- 1,000 a year, for a desk robot with two parallel decks 22.5 mm apart.
- The part stands between the decks at their front edge. It keeps them apart there and gives an upright card shade a face to be glued to.
- Datum: middle of the wheel axis in plan, x forward, y left. The decks end at x = 97.
- Shade: 3 thick, centred on y = 0, its root from x = 85 to the decks' edge. The part lies on its left, against y = 1.5.
- Lower deck: 3 thick, with two 2.4 holes at (88, 4.5) and (94, 4.5) for 2.2 x 9.5 tapping screws from below.
- A circuit board begins at y = 9.
- Load: up to 15 N of squeeze when the deck bolts are overtightened. Dry rooms.

This is a spacer with a gluing face, so a plain bar will do: ABS, sawn to 22.5 long and drilled. A mould for 1,000 such blocks a year would not pay.

The section is 12 x 6. Twelve backs the whole shade root from x = 85 to 97. Six puts the screw line, at y = 4.5, in the middle of the thickness and leaves 1.5 to the circuit board.

The two pilot holes are 1.75 across for 2.2 tapping screws, with 2.1 of wall on either side. The screws reach 9.5 - 3 = 6.5 into the block, and the holes are 8 deep, so the points do not bottom. A small countersink to 2.4 takes the burr that the first thread raises, so the block sits flat on the deck. Two screws also stop it turning.

The squeeze is 15 / 72 = 0.2 MPa, which is nothing for ABS.

The model, in CadQuery:

```python
"""Shade block. The origin is the middle of its foot, which stands on the lower deck at x = 91, y = 4.5 from the brief's datum; z is up."""

import cadquery as cq

STANDING = (True, True, False)
PILOT_D, SCREW_HOLE_D = 1.75, 2.4  # for 2.2 tapping screws
BOX_H = 22.5
DECK_FRONT = 97
SHADE_X = 85
SHADE_T = 3
BLOCK_L, BLOCK_W = DECK_FRONT - SHADE_X, 6  # left of the shade's root: it carries the shade and holds the decks' noses apart
BLOCK_AT, BLOCK_SCREW_PITCH, BLOCK_PILOT_L = (SHADE_X + BLOCK_L / 2, (SHADE_T + BLOCK_W) / 2), 6, 8
BLOCK_SCREWS = [(BLOCK_AT[0] + way * BLOCK_SCREW_PITCH / 2, BLOCK_AT[1]) for way in (-1, 1)]

result = (
    cq.Workplane("XY")
    .box(BLOCK_L, BLOCK_W, BOX_H, centered=STANDING)
    .faces("<Z")
    .workplane()
    .rarray(BLOCK_SCREW_PITCH, 1, len(BLOCK_SCREWS), 1)
    .cskHole(PILOT_D, SCREW_HOLE_D, 90, depth=BLOCK_PILOT_L)
)
```
